Please design the front wall of a benchtop robot's base. It closes the base between two side plates, 444.1 mm apart inside, and carries the controls. Datum: x from the middle, y back from the nose, z up from the floor.

The plates' front edge runs through (y, z) = (68, 140), (50, 140), (0, 107), (0, 83), (12, 80), (12, 30), its corners rounded to 5 mm, the hollow one at (12, 80) to 2 mm; stay flush with it. They have 5.5 mm holes at (60, 133.5), (6.5, 94) and (18.5, 36.5). The deck starts at y 68, the floor pan at y 31.

On the slope: 19 mm buttons at x 13, 63 and 163, and a 22 mm emergency stop at x 113, which may be struck with 150 N. On the upright face: a rocker switch (cut-out 28 x 22) at x 163, z 53, and a nine-pin socket (shell 19.3 x 10.7, screws 25 apart) at x -169, z 51. An M4 earth point is needed inside, at x 90. We build 300 a year.

The wall has five bends and must take screws endwise at three places. Folded sheet would need brackets for those screws. An extrusion in 6063-T6 brings them along: three 10 mm square bosses lie in the section, tapped M5, 12 mm deep, at both ends. At 300 lengths a year the die pays.

The wall is 3 mm thick. A 150 N blow on the stop bends the 60 mm wide slope. Taking a strip 60 mm long with the 22.5 mm hole in it, 150 x 60 / 4 = 2,250 N mm act on 37.5 x 3² / 6 = 56 mm³, or 40 MPa, which this alloy carries easily.

The round holes are drilled at 19.5 and 22.5 mm, and the two windows are milled. The socket's window is 20.2 x 11.6 mm, 0.9 mm over its shell, with M3 threads for its screws. The earth thread goes into the middle boss, where there is depth for 8 mm of M4.

The part in build123d (millimetres):

```python
"""Front profile."""

from build123d import *

G18, G14 = 9.73, 13.16  # ISO 228 pipe threads G1/8 and G1/4
PITCH = {3: 0.5, 4: 0.7, 5: 0.8, 6: 1, 8: 1.25, 10: 1.5, 12: 1.25, 30: 1.5, G18: 0.907, G14: 1.337}
TAP_DRILL = {3: 2.5, 4: 3.3, 5: 4.2, 6: 5, 8: 6.8, 10: 8.5, 12: 10.8, 30: 28.5, G18: 8.8, G14: 11.8}
BASE_HALF = 230
FOOT_H = 30
DECK_Z = 140
SIDE_T = 7.94
PROFILE_T = 3
INNER_HALF = BASE_HALF - SIDE_T
SLOPE_Y, NOSE_TOP, NOSE_BOTTOM, APRON_Y = 50, 107, 83, 12
NOSE = [(SLOPE_Y, DECK_Z), (0, NOSE_TOP), (0, NOSE_BOTTOM), (APRON_Y, NOSE_BOTTOM - 3), (APRON_Y, FOOT_H)]
DECK_Y = (68, 560)
FRONT_PORTS = [(60, 133.5), (6.5, 94), (18.5, 36.5)]  # (y, z) of the screw bosses
REAR_PORTS = [(583.5, 122), (583.5, 48)]
PAN_Y = (31, 571)
BUTTON_X, STOP_X = (13, 63, 163), 113
ROCKER_AT, SOCKET_AT = (163, 53), (-169, 51)  # (x, z) on the apron
JACK_POSTS = [(SOCKET_AT[0] + s * 12.5, SOCKET_AT[1]) for s in (-1, 1)]  # DE-9: 25 apart
SOCKET_SHELL = (19.3, 10.7)  # rear shell of a DE-9, IEC 60807-3
FRONT_EARTH_X = 90
REAR_EARTH_X = 30
CUT = Mode.SUBTRACT
ORIGIN = [(0, 0)]
WAY = {"+x": (1, 0, 0), "-x": (-1, 0, 0), "+y": (0, 1, 0), "-y": (0, -1, 0), "+z": (0, 0, 1), "-z": (0, 0, -1)}


def on(side, level, points=ORIGIN, frame=Location()):
    """Places on the face that looks toward side, their z pointing out of it."""
    k = "xyz".index(side[1])
    return [frame * Plane((*p[:k], level, *p[k:]), (0, 1, 0) if k == 0 else (1, 0, 0), WAY[side]).location for p in points]


def outline(points):
    """A face through (x, y) or (x, y, corner radius)."""
    face = Face(Wire.make_polygon([p[:2] for p in points]))
    for x, y, radius in (p for p in points if len(p) == 3):
        face = face.fillet_2d(radius, [face.vertices().sort_by_distance((x, y, 0))[0]])
    return face


def strip(path, thickness, radius):
    """The section of a bent wall that lies to the left of path."""
    path = [Vector(p) for p in path]
    normals = [Vector(0, 0, 1).cross(b - a).normalized() for a, b in zip(path, path[1:])]
    right, left = [], []
    for p, m, n in zip(path, normals[:1] + normals, normals + normals[-1:]):
        q, turn = p + (m + n) * (thickness / (1 + m.dot(n))), m.cross(n).Z
        radii = [(), ()] if abs(turn) < 1e-9 else [(radius + thickness,), (radius,)][::1 if turn > 0 else -1]
        right.append((p.X, p.Y, *radii[0]))
        left.append((q.X, q.Y, *radii[1]))
    return outline(right + left[::-1])


def drill(places, d, depth):
    with Locations(*places):
        Cylinder(d / 2, depth, align=(Align.CENTER, Align.CENTER, Align.MAX), mode=CUT)


def tap(places, d, depth):
    """A blind thread, drilled two pitches deeper."""
    drill(places, d, depth)
    drill(places, TAP_DRILL[d], depth + 2 * PITCH[d])


def on_slope(x):
    """A place on the middle line of the sloped panel."""
    return Plane((x, SLOPE_Y / 2, (NOSE_TOP + DECK_Z) / 2), (1, 0, 0), (0, NOSE_TOP - DECK_Z, SLOPE_Y)).location


def profile_earths():
    """Places for earth screws, each on a screw boss: the first is this wall's, the second is for the base's rear wall and is not used here."""
    (front_y, front_z), (rear_y, rear_z) = FRONT_PORTS[1], REAR_PORTS[0]
    return on("+y", front_y + 5, [(FRONT_EARTH_X, front_z)]) + on("-y", rear_y - 5, [(REAR_EARTH_X, rear_z)])


def front_section():
    with BuildSketch() as s:
        add(strip([(DECK_Y[0], DECK_Z), *NOSE, (PAN_Y[0] - 1, FOOT_H)], PROFILE_T, 2))
        with Locations(FRONT_PORTS):
            RectangleRounded(10, 10, 3)
    return s.sketch


with BuildPart() as p:
    extrude(Plane.YZ * front_section(), INNER_HALF, both=True)
    tap(on("+x", INNER_HALF, FRONT_PORTS) + on("-x", -INNER_HALF, FRONT_PORTS), 5, 12)
    drill([on_slope(x) for x in BUTTON_X], 19.5, PROFILE_T)
    drill([on_slope(STOP_X)], 22.5, PROFILE_T)
    with BuildSketch(Plane.XZ.offset(-APRON_Y)):
        with Locations(ROCKER_AT):
            RectangleRounded(28, 22, 2)  # KCD4 cut-out
        with Locations(SOCKET_AT):
            RectangleRounded(SOCKET_SHELL[0] + 0.9, SOCKET_SHELL[1] + 0.9, 2)  # DE-9 cut-out, for front mounting
    extrude(amount=-PROFILE_T, mode=CUT)
    drill(on("-y", APRON_Y, JACK_POSTS), 3, PROFILE_T)
    tap(profile_earths()[:1], 4, 8)

result = p.part
```
